A short shaft carries a bevel gear and passes its turning to the reducer that rotates a robot's tool. Measure from the point where the two bevel gears' axes cross. The gear has a 12 mm bore with a 4 mm keyway, its back at 37 mm and its front end at about 14 mm, beyond which the other gear turns. An M5 set screw in its hub, at 31.5 mm and a quarter turn from the keyway, holds it on the shaft. The reducer's hollow input ends in a flat face at 63.5 mm, 34 mm across, with a 21 mm bore and six M3 threads on a 27.5 mm circle. No other bearing supports the shaft. The room round it is 46 mm across and filled with grease. It turns at up to 3,750 rpm with peaks of 1.5 N m, in both directions. Yearly need: 300.

The reducer's input is the only support, so the shaft has to be square and true to it. A flange 35 mm across and 4 mm thick lies on the input's face, and a 3 mm spigot in the 21 mm bore centres it. Six M3 screws clamp it; they go in before the gear, which would cover them.

From the flange the shaft is 19 mm thick up to 37 mm, where the step gives the gear's back a shoulder that sets its distance. The teeth press the gear against it under load, and the set screw, which bears on the plain round a quarter turn from the key seat, keeps it there. From there it is 12 mm thick and ends at 15 mm, inside the gear's front end.

A key 4 mm wide and 16 mm long takes the torque from the gear. At 1.5 N m it bears 1.5 / 0.006 = 250 N, about 14 MPa. 42CrMo4 keeps the key seat's edges firm under reversing. The shaft is turned from bar, the holes drilled in a jig, and the key seat milled.

CAD program (OpenSCAD, mm):

```openscad
// Flange shaft.

$fn = 96;

// A hollow strain wave unit; z runs from the seat of its flange toward the output.
SIZE_20_in_z = -31.5;
SIZE_20_bore = 21;
SIZE_20_in_pcd = 27.5;

NOSE_SEAT = 95;
MITRE_BACK = 37;
MITRE_BORE = 12;
MITRE_TOE = 14;
FIT = 0.03;
CLEAR_3 = 3.4;
LEAD_IN = 0.5;
eps = 0.01;

module ring(pcd, count) {
    for (k = [0 : count - 1])
        rotate([0, 0, 360 * k / count])
            translate([pcd / 2, 0, 0])
                children();
}

// A round-ended seat for a DIN 6885 key, on the +x side of a shaft.
module key_seat(shaft, width, depth, z, length) {
    hull()
        for (side = [-1, 1])
            translate([shaft / 2 - depth, 0, z + side * (length - width) / 2])
                rotate([0, 90, 0])
                    cylinder(d = width, h = depth + 1);
}

INPUT_END = NOSE_SEAT + SIZE_20_in_z;
FLANGE = 4;
mitre_r = MITRE_BORE / 2 - 0.01;
body_r = 9.5;
flange_r = 17.5;
spigot_r = SIZE_20_bore / 2 - FIT / 2;

FLANGE_SHAFT = [
    [0, MITRE_TOE + 1],
    [mitre_r - LEAD_IN, MITRE_TOE + 1],
    [mitre_r, MITRE_TOE + 1 + LEAD_IN],
    [mitre_r, MITRE_BACK],
    [body_r - LEAD_IN, MITRE_BACK],
    [body_r, MITRE_BACK + LEAD_IN],
    [body_r, INPUT_END - FLANGE],
    [flange_r - LEAD_IN, INPUT_END - FLANGE],
    [flange_r, INPUT_END - FLANGE + LEAD_IN],
    [flange_r, INPUT_END],
    [spigot_r, INPUT_END],
    [spigot_r, INPUT_END + 3 - LEAD_IN],
    [spigot_r - LEAD_IN, INPUT_END + 3],
    [0, INPUT_END + 3]
];

difference() {
    rotate_extrude()
        polygon(FLANGE_SHAFT);

    // screws
    ring(SIZE_20_in_pcd, 6)
        translate([0, 0, INPUT_END - FLANGE - eps])
            cylinder(d = CLEAR_3, h = FLANGE + 2 * eps);

    key_seat(MITRE_BORE, width = 4, depth = 2.5, z = 26, length = 16);
}
```
